When a vacuum interrupter breaks a fault, metal vapour and droplets fly from its contacts towards the thin bellows that seals the moving stem. Design the screen that rides on the stem and protects it, 1,500 a year.

The datum is the stem's shoulder, 34 across, on the side away from the contacts. Beyond it the stem is 27.8 across. The screen sits against the shoulder and carries the end of the bellows, 52 outside and 38 inside.

- A fixed vapour shield surrounds the stem. With the contacts closed, its rolled rim, 79.6 inside, ends 18 beyond the shoulder. Keep 10 from it.
- With the contacts open, a second fixed screen starts 30 beyond the shoulder. It is 77 inside, and its floor lies at 53. The bellows connects it to the stem, so there is no voltage between them.

All this is in high vacuum, under 185 kV impulse, and is joined in a vacuum furnace.

A cup over the bellows' moving end stops vapour that comes along the stem. It is spun from 0.91 mm stainless steel 304, which stands the furnace and gives off little gas. At 1,500 a year spinning needs only a simple former, and it can roll the rim too.

The floor has a 27.85 hole for the stem and lies between shoulder and bellows, so one place takes both brazed joints. The wall is 58 outside, which leaves 2.1 round the bellows and 10.8 to the vapour shield's rim.

A cut edge would concentrate the field, so the rim is rolled outward to a 2.2 radius. That makes it 65 across. Level with the vapour shield's rim it would leave only 7.3. The cup is therefore 38 high, and its roll starts about 16 beyond that rim.

With the contacts open, the roll enters the second screen with 6 to spare all round and 15 to its floor.

The model, in OpenSCAD:

```openscad
// Bellows shield. Its rim is rolled outward, beyond the end of the vapour shield

$fn = 180;

RUN = 0.05;
FLOAT = 0.2;
SCREEN_WALL = 0.91;
SCREEN_CURL = 2.2;
CURL_TURN = 250;
BELLOWS_SHIELD = [58, 38, 2];
STEM_D = 28;

ARC_STEP = 5;  // degrees per facet of the profile's arcs

// Points on an arc, from the start angle to the end angle, both included
function arc(centre, radius, start, end) =
    let (steps = ceil(abs(end - start) / ARC_STEP))
    [for (i = [0 : steps])
        let (a = start + (end - start) * i / steps)
        centre + radius * [cos(a), sin(a)]];

// Half section (r, z) of a spun cup that stands on its pierced floor,
// with its rim rolled outward
module half_section(outside, high, wall, radius, hole, curl) {
    corner = [outside / 2 - wall - radius, wall + radius];
    centre = [outside / 2 - wall + curl, high - curl];
    start = 180 - CURL_TURN;

    polygon(concat(
        [[hole / 2, 0]],
        arc(corner, radius + wall, -90, 0),
        arc(centre, curl - wall, 180, start),
        arc(centre, curl, start, 180),
        arc(corner, radius, 0, -90),
        [[hole / 2, wall]]
    ));
}

module shield() {
    outside = BELLOWS_SHIELD[0];
    high = BELLOWS_SHIELD[1];
    radius = BELLOWS_SHIELD[2];

    rotate_extrude()
        half_section(outside, high, SCREEN_WALL, radius, STEM_D - FLOAT + RUN, SCREEN_CURL);
}

shield();
```
